At each pole of a desk globe, this part fills the space between a fixed axle and the arc that carries it, and the turning ball rests on it. From the axle's shoulder as datum, the M4 axle end (shoulder 5 mm across) points outwards, the arc's hollow face of 110 mm radius crosses the axis at 9.9 mm, and a nut's 6 mm sleeve comes in through the arc to 2.9 mm; the nut clamps the stack with 1,000 N. The ball's pole is a flat 15.5 mm across with a 5.2 mm hole, and it presses with up to 48 N. It shows, so it must be mirror-bright, and 80,000 are needed a year.

It is a flanged cup. At 80,000 a year it is cold formed from C10C wire in four stations (squared, cupped, flanged, pierced), then tumbled and chromed. All steps leave the die along the axis.

The 17 mm flange covers the ball's whole 15.5 mm flat, so the plastic sees only 48 N / 167 mm² ≈ 0.3 MPa. It thins from 2 mm at the neck to 0.8 mm at the rim, which looks light.

The neck is 9 mm across. The part is 9.82 mm long, slightly less than the gap on the axis, because the neck's rim meets the hollow of the arc off-centre.

A 2 mm floor with a 4.2 mm hole sits on the axle's shoulder. Above it a 6.2 mm bore takes the sleeve, which stops 0.9 mm short of the floor, so the clamp goes through the arc and the neck. The neck's 33 mm² carries it at about 30 MPa.

The model, in CadQuery:

```python
"""Spacer."""

from math import sqrt
import cadquery as cq

POLE_Z = 99.7  # thrust flat under the spacer's flange
ARC_R = 110
SLEEVE_HOLE = 6.2  # in arc and spacer, with room for plating
END_FLOAT = 0.8  # also takes the ball's growth in a warm room
SHOULDER_Z = POLE_Z + END_FLOAT / 2
NECK_D, FLANGE_D, FLANGE_RIM, FLANGE_T, NECK_FILLET = 9, 17, 0.8, 2, 1
SPACER_BORE, SPACER_FLOOR = 4.2, 2
EDGE_R = 0.3
SPACER_L = sqrt(ARC_R**2 - (NECK_D / 2 - EDGE_R) ** 2) - SHOULDER_Z  # its rim meets the hollow of the arc

flange_edges = cq.selectors.RadiusNthSelector(-1)
top_edge = cq.selectors.StringSyntaxSelector(">Z")

spacer = (
    cq.Workplane("XZ")
    .polyline([(0, 0), (FLANGE_D / 2, 0), (FLANGE_D / 2, FLANGE_RIM), (NECK_D / 2, FLANGE_T), (NECK_D / 2, SPACER_L), (0, SPACER_L)])
    .close()
    .revolve(360, (0, 0, 0), (0, 1, 0))
    .edges(cq.selectors.NearestToPointSelector((0, 0, FLANGE_T)))
    .fillet(NECK_FILLET)
    .edges(flange_edges + top_edge)
    .fillet(EDGE_R)
)

result = (
    spacer.faces(">Z")
    .workplane(origin=(0, 0, SPACER_L))
    .cboreHole(SPACER_BORE, SLEEVE_HOLE, SPACER_L - SPACER_FLOOR)
)
```
